Between a water turbine and the brush it drives, this idler halves the speed twice over: an acetal pinion of 17 teeth drives it, and it drives an acetal gear of 34 teeth, both of module 0.8 with 20 degree teeth, which stand 1.15 modules above the pitch line, reach 1.4 below it and are 0.1 mm thinner than standard, and both on one shaft, 20.4 mm from the idler's axis. It turns on a fixed acetal journal, 8 mm across at its flange and narrowing by 0.5 degrees a side; measured from that flange, the output gear lies at 0.5 to 6.5 mm, the turbine's pinion at 8.2 to 16.2 mm, and a stop at 15.4 mm, while a wall passes 16 mm from the journal's axis. Stalled at 4 bar, the turbine gives 145 N mm; everything runs in cold water with shampoo and fine grit, and 100,000 are needed a year.

Equal centres for both meshes settle the teeth: a 34-tooth wheel for the turbine's pinion and a 17-tooth pinion for the output gear, moulded in one piece.

Both mates and the journal are acetal, so I use another plastic, glass-filled PBT. It hardly swells in water, which nylon would. The glass may wear the acetal, and a life test must show how much.

The output mesh carries 290 / 6.8 = 43 N at stall. At a tooth's tip, 2.04 mm above a root 1.25 mm thick, and over 6 mm of shared width, that is about 43 × 2.04 × 6 / (6 × 1.25²) = 56 MPa at the tooth's root, before the corner there adds its share. Left sharp, that corner would be moulded at some 0.05 mm, which in a stepped bar of this thickness raises the stress about 2.4 times, to 134 MPa, past the 120 MPa or so at which glass-filled PBT breaks. So every root has a radius of 0.2 mm, which the gap to the mates' tips allows: the factor falls to about 1.6 and the stress to 90 MPa, three quarters of that strength. Repeated stalls tire the plastic, so the life test must include them. Teeth are thinned for 0.2 mm of backlash and made longer than standard, 1.15 modules above the pitch line, so they stay in mesh through the journal's play.

The bore starts at 8.25 mm and leaves 1.5 mm under the pinion's roots. The wheel is cored to a 2.5 mm web to keep sections even, and its hub runs on to 0.6 mm from the stop.

The model, in CadQuery:

```python
"""Double gear. z runs along the journal's axis toward the stop; the journal's flange lies at z = -28.2 (JOURNAL_Z)."""

from math import acos, cos, degrees, pi, radians, sin, tan
import cadquery as cq

DRAFT, FINE_DRAFT = 1, 0.5
PLAY = 0.25
END_PLAY = 0.2
JOURNAL_D = 8
CUP_FRONT = -9
SPOKE_T = 3
KEEPER_H, KEEPER_GAP = 0.8, 0.6
MODULE, PINION, WHEEL, BACKLASH, PRESSURE_ANGLE = 0.8, 17, 34, 0.2, 20
ADDENDUM, DEDENDUM = 1.15, 1.4  # modules: long teeth stay in mesh through the bearings' play
ROOT_FILLET = 0.2  # sharp roots would be notches; this stays below the mates' tips
PINION_W, WHEEL_W, WEB_T, GEAR_RIM_R, GEAR_HUB_D = 8, 6, 2.5, 10.5, 11
SPOKE_Z = CUP_FRONT - SPOKE_T
MESH_Z = SPOKE_Z - PINION_W  # between the two stages
HUB_END = SPOKE_Z - KEEPER_H - KEEPER_GAP  # of the double gear
JOURNAL_Z = MESH_Z - PINION_W - END_PLAY


def slope(angle):
    return tan(radians(angle))


def polar(radius, angle):
    return radius * cos(radians(angle)), radius * sin(radians(angle))


def turned(*profile):
    """The solid of revolution of (radius, z) corners."""
    return cq.Workplane("XZ").polyline(profile).close().revolve(360, (0, 0), (0, 1))


def boss(d, foot, end, draft=FINE_DRAFT):
    """A round boss or core pin, d across at its foot, that narrows toward its end."""
    return turned((0, foot), (d / 2, foot), (d / 2 - abs(end - foot) * slope(draft), end), (0, end))


def gear(teeth, width):
    """Involute gear on the XY plane with a tooth on +x."""
    pitch_r = MODULE * teeth / 2
    base_r, root_r = pitch_r * cos(radians(PRESSURE_ANGLE)), pitch_r - DEDENDUM * MODULE
    involute = lambda r: tan(acos(base_r / r)) - acos(base_r / r)
    half = lambda r: degrees((pi * MODULE - BACKLASH) / 4 / pitch_r + involute(pitch_r) - involute(r))
    flank = [polar(r, half(r)) for r in (base_r, pitch_r, pitch_r + ADDENDUM * MODULE)]
    foot = polar(root_r - MODULE / 2, half(base_r) + 1)
    other_flank = [(x, -y) for x, y in flank]
    tooth = (
        cq.Workplane("XY")
        .moveTo(root_r - MODULE, 0)
        .lineTo(*foot)
        .lineTo(*flank[0])
        .threePointArc(flank[1], flank[2])
        .lineTo(*other_flank[2])
        .threePointArc(other_flank[1], other_flank[0])
        .lineTo(foot[0], -foot[1])
        .close()
        .extrude(width)
        .val()
    )
    ring = cq.Workplane("XY").polarArray(0, 0, 360, teeth).eachpoint(lambda loc: tooth.moved(loc))
    outline = cq.Workplane("XY").circle(root_r).extrude(width).union(ring)
    roots = [e for e in outline.edges("|Z").vals() if cq.Vector(e.Center().x, e.Center().y, 0).Length < root_r + 0.01]
    return outline.newObject(roots).fillet(ROOT_FILLET)


def gear_core(floor, mouth):
    """The ring that is cored out of a wheel, between hub and rim."""
    core = turned((GEAR_HUB_D / 2, mouth), (GEAR_RIM_R, mouth), (GEAR_RIM_R - 0.2, floor), (GEAR_HUB_D / 2 + 0.2, floor))
    return core.faces("<Z").edges().fillet(1)


double_gear = (
    gear(WHEEL, WHEEL_W)
    .rotate((0, 0, 0), (0, 0, 1), 180 / WHEEL)
    .translate((0, 0, MESH_Z))
    .cut(gear_core(MESH_Z + WEB_T, MESH_Z + WHEEL_W))
    .union(boss(GEAR_HUB_D, MESH_Z + WHEEL_W, HUB_END, DRAFT))
    .union(gear(PINION, PINION_W).translate((0, 0, MESH_Z - PINION_W)))
    .cut(boss(JOURNAL_D + PLAY, JOURNAL_Z, SPOKE_Z))
)

result = double_gear
```
